This part passes the torque of a reducer to the upper arm of a desktop robot. Datum: the shoulder on the reducer's shaft, measuring along the shaft toward its end.

- Shaft 8 mm, 21 mm long, with a 3 × 3 mm key from 3 to 19 mm. The key's top is 5.2 mm from the axis.
- Arm plate: aluminium, from 7 to 10 mm, with a 15 mm bore and four 3.4 mm holes on a 22 mm circle. M3 × 8 screws come from the reducer's side.
- Torque up to 3.6 N m both ways; up to 225 N across the axis.
- The arm's sideways place must come from the shaft's shoulder, and the part must not creep off.
- Room: 16 mm radius beyond the plate, since the top of the base's motor lies 17 mm below the axis; 26 mm length.
- 1,000 a year.

The arm's place depends on two faces and one diameter, so all three are turned in the same chucking as the bore. A 14.98 mm journal, 10 mm long, stands on the shaft's shoulder and centres the plate. Behind it a 28 mm flange, 5 mm thick, gives the plate its face and holds four M3 threads.

At 3.6 N m the key pushes with 900 N on about 1 × 13 mm, or 69 MPa. That suits steel, and free-cutting steel broaches cleanly. The keyway still leaves about 2 mm of journal outside it.

A 17 mm boss continues 7 mm beyond the flange. It carries an M4 set screw with 4.5 mm of thread, which grips the shaft 18.5 mm from its shoulder and stops the hub creeping. The hub is 22 mm long in all, so it covers the whole key.

The model, in FreeCAD:

```python
"""Shoulder hub. z = 0 is the flange's face against the arm plate; the shaft's shoulder is at z = -10, and +z points to the shaft's end."""

import math
import FreeCAD as App
import Part
from FreeCAD import Vector

LEAD = 0.3  # lead-in chamfer
SLIP = 0.01
CHEEK_IN = 30
DRIVE_SEAT = 7.5
DRIVE_X = CHEEK_IN + DRIVE_SEAT
OUTPUT_D = 8
COLLAR_H = 3
KEY_B = 3
KEYWAY_TO = 5.4
ARM_IN = 24.5
HUB_FLANGE = 28
HUB_PCD = 22
HUB_BOSS = 17
HUB_JOURNAL = 15
HUB_END_X = DRIVE_X - COLLAR_H
SHOULDER_FLANGE_T = 5
SHOULDER_BOSS_L = 7
SHOULDER_SET_X = -16


def polar(radius, angle):
    a = math.radians(angle)
    return (radius * math.cos(a), radius * math.sin(a))


def circle_of(pcd, start=45):
    return [polar(pcd / 2, start + 90 * k) for k in range(4)]


def turn(*profile):
    """Revolves the (diameter, z) profile about z."""
    points = [Vector(d / 2, 0, z) for d, z in profile]
    face = Part.Face(Part.makePolygon(points + points[:1]))
    return face.revolve(Vector(0, 0, 0), Vector(0, 0, 1), 360)


def keyed_bore():
    """For a reducer's shaft and the 3 mm key that comes with it; the keyway is broached P9, so that the key sits tight."""
    bore = Part.makeCylinder(OUTPUT_D / 2, 200, Vector(0, 0, -100))
    keyway = Part.makeBox(KEYWAY_TO, KEY_B, 200, Vector(0, -KEY_B / 2, -100))
    return bore.fuse(keyway)


def shoulder_hub_profile():
    d, z = HUB_JOURNAL - 2 * SLIP, ARM_IN - HUB_END_X
    return [(d - 2 * LEAD, z), (d, z + LEAD), (d, 0), (HUB_FLANGE, 0), (HUB_FLANGE, SHOULDER_FLANGE_T), (HUB_BOSS, SHOULDER_FLANGE_T),
            (HUB_BOSS, SHOULDER_FLANGE_T + SHOULDER_BOSS_L)]


def hub(profile, hole, set_z):
    body = turn((0, profile[0][1]), *profile, (0, profile[-1][1]))
    body = body.cut(keyed_bore())
    for x, y in circle_of(HUB_PCD):
        body = body.cut(Part.makeCylinder(hole / 2, SHOULDER_FLANGE_T, Vector(x, y, 0)))
    return body.cut(Part.makeCylinder(4 / 2, HUB_BOSS / 2, Vector(0, -HUB_BOSS / 2, set_z), Vector(0, 1, 0)))


part = hub(shoulder_hub_profile(), 3, SHOULDER_SET_X + ARM_IN)
lead_in = Part.makeCone(OUTPUT_D / 2 + LEAD, OUTPUT_D / 2 - LEAD, 2 * LEAD, Vector(0, 0, ARM_IN - HUB_END_X))
part = part.cut(lead_in)

result = part.removeSplitter()
Part.show(result)
```
